The nose wheel's fork slides and steers on an upright shaft, which is yours to design. Heights are above the ground with the aircraft at rest.

- Two plain bushes, 8 mm bore, hold it from 235.5 to 241 and from 273 to 278.5.
- Between them a steering lever is fixed by an M3 screw across the shaft at 254, parallel to the axle.
- The fork's sleeve, bored 8.2 mm, reaches from 84, where its bore has a floor, up to 170. It slides up 28 mm against a spring, and must then stop on the shaft's end.
- A 2.5 mm spring pin across the shaft at 142, parallel to the axle, runs in slots in the sleeve. It turns the fork and keeps it on.

At the stop the wheel's centre is at 65.5, 14 mm behind the shaft. There it takes 110 N upward and 88 N of drag. Expect wet grass and grit. One per aircraft, 60 a year.

The worst place is the lower edge of the lower bush, 170 mm above the wheel's centre. The moment there is 88 x 170 + 110 x 14 = 16,500 N mm, and an 8 mm shaft sees about 335 MPa. Aluminium 6061-T6 would stay bent at that; 7075-T6 yields near 500, and weighs a third of steel.

The lower end is at 112 mm, 28 above the floor of the fork's bore, so the shaft itself is the stop. The top stands 3.5 mm out of the upper bush, which makes 170 mm in all.

I start from bright 8 mm bar and leave the lower part as it is, since the sleeve has 0.2 mm of play. Only the upper 54 mm are turned, to 7.95 mm, so that they run freely in the bushes. The pin's hole lies parallel to the axle, near the neutral axis of the drag's bending, and costs little strength. The M3 hole is tapped right through. Both ends are chamfered by 0.5 mm.

The part in CadQuery (millimetres):

```python
"""Strut. z runs up from its lower end, which is 112 above the ground; x is parallel to the axle."""

import cadquery as cq

STRUT_D = 8
JOURNAL_D = 7.95
STRUT_FOOT = 112
STRUT_TOP = 282
JOURNAL = 54
CROSS_PIN, FORK_PIN_Z, TILLER_SCREW_Z = 2.5, 142, 254

r, top = STRUT_D / 2, STRUT_TOP - STRUT_FOOT
strut = (
    cq.Workplane("XZ")
    .polyline([
        (0, 0), (r - 0.5, 0), (r, 0.5), (r, top - JOURNAL), (JOURNAL_D / 2, top - JOURNAL), (JOURNAL_D / 2, top - 0.5), (JOURNAL_D / 2 - 0.5, top),
        (0, top),
    ])
    .close()
    .revolve(360, (0, 0, 0), (0, 1, 0))
)
for d, z in ((CROSS_PIN, FORK_PIN_Z - STRUT_FOOT), (3, TILLER_SCREW_Z - STRUT_FOOT)):
    strut = strut.cut(cq.Workplane("YZ").center(0, z).circle(d / 2).extrude(r + 1, both=True))

result = strut
```
